Each leaf of a roof hatch is a thin plastic skin that needs a stiff frame beneath it, 60 frames a year. Measure from the hinge axis. The skin's flat underside lies 79 mm above it and runs from about 70 to 648 mm sideways. Lengthwise it reaches at least 156 mm ahead of the front hinge arm and 315 behind the rear one.

The two aluminium hinge arms are 10 mm thick and 560 mm apart. They end 73 mm above the axis and meet the frame between 105 and 137 mm from it. A ram drives the rear arm only, with 55 N m at the least, and must lift the whole leaf, which opens by 100 degrees. Skin and arms together weigh about 4.5 kg. Sun heats it all to 70 °C, and rain may reach it. An elastic polyurethane bead, 3 mm thick, holds the skin to the frame; the heights above count it as a film of 0.1 mm.

Only the rear arm is driven, so the frame has to carry the lift across to the front while staying light. It is a 6 mm plate of 5052, laser-cut, with a square tube of 6060 welded beneath it. The plate's thickness fills the drawn space between arms and skin, less the 0.1 mm film that stands for the bead. The real bead sets the skin 2.9 mm higher and must keep its 3 mm: from 20 to 70 °C the skin grows about 1.6 mm more than the plate at each end, which a thin bond line could not follow. Both alloys weld to the arms and need no coating.

The plate is 520 x 920 mm and stays inside the skin's outline all round. Three windows of 380 x 230 mm lighten it from 7.7 to 3.5 kg. The tube adds 0.7 kg, 0.125 m from the axis, so the frame weighs 4.2 kg. The whole leaf then weighs about 8.7 kg and asks for (8 x 0.36 + 0.7 x 0.125) x 9.81 = 29 N m, about half of what the ram gives.

The windows are set off toward the free edge. That leaves a 90 mm band beside the hinge, where the arms are welded and the twist enters, and 50 mm at the free edge. Two 55 mm cross bars support the middle of the skin. Window corners have a 30 mm radius.

Flat and open, the plate alone is too soft in twist. The part of the leaf ahead of the rear arm asks for about 18 N m, and the plate's bars together have a torsion constant of only about 17,000 mm⁴. Without the tube, the plate twists by about 0.9 degrees, and its front free corner hangs about 10 mm low. The tube, 40 x 40 x 3 mm and 549 mm long, is therefore welded between the two arms and to the underside of the 90 mm band, flush with the edge beside the hinge. It adds 3 x 37³ = 152,000 mm⁴ from arm to arm, which cuts the sag from twist to about 2 mm. The bars that run out to the free edge also bend under the leaf's weight, with or without the tube, and lower that whole edge by about 2 mm more. The tube also makes the frame handed, 30 a year for each side. Both hands use the same plate, with the tube on one face or the other.

The model, in FreeCAD:

```python
"""Leaf frame, as it lies in the left leaf; the right leaf takes its mirror image.

The hinge axis runs along y at x = 650, 76 mm below the plate's mid-plane at z = 0.
The front arm stands at y = -30, the rear one at y = 530.
"""

import FreeCAD as App
import Part
from FreeCAD import Vector


def rounded_plate(w, h, thickness, radius, at=(0, 0)):
    """A plate with rounded corners, its middle at z = 0."""
    box = Part.makeBox(w, h, thickness, Vector(at[0] - w / 2, at[1] - h / 2, -thickness / 2))
    upright = [e for e in box.Edges if e.BoundBox.XLength < 0.01 and e.BoundBox.YLength < 0.01]
    return box.makeFillet(radius, upright)


LEAF_FRAME = 6
TUBE, TUBE_WALL, TUBE_LENGTH = 40, 3, 549  # just short of the 550 between the arms

frame = rounded_plate(520, 920, LEAF_FRAME, 20, (285, 300))
frame = frame.cut([rounded_plate(380, 230, 2 * LEAF_FRAME, 30, (265, 300 + 285 * k)) for k in (-1, 0, 1)])

# The tube under the hinge band carries the lift from the rear arm to the front
corner = Vector(545 - TUBE, 250 - TUBE_LENGTH / 2, -LEAF_FRAME / 2 - TUBE)
bore = TUBE - 2 * TUBE_WALL
tube = Part.makeBox(TUBE, TUBE_LENGTH, TUBE, corner)
tube = tube.cut(Part.makeBox(bore, TUBE_LENGTH, bore, corner + Vector(TUBE_WALL, 0, TUBE_WALL)))

result = frame.fuse(tube).removeSplitter()
Part.show(result)
```
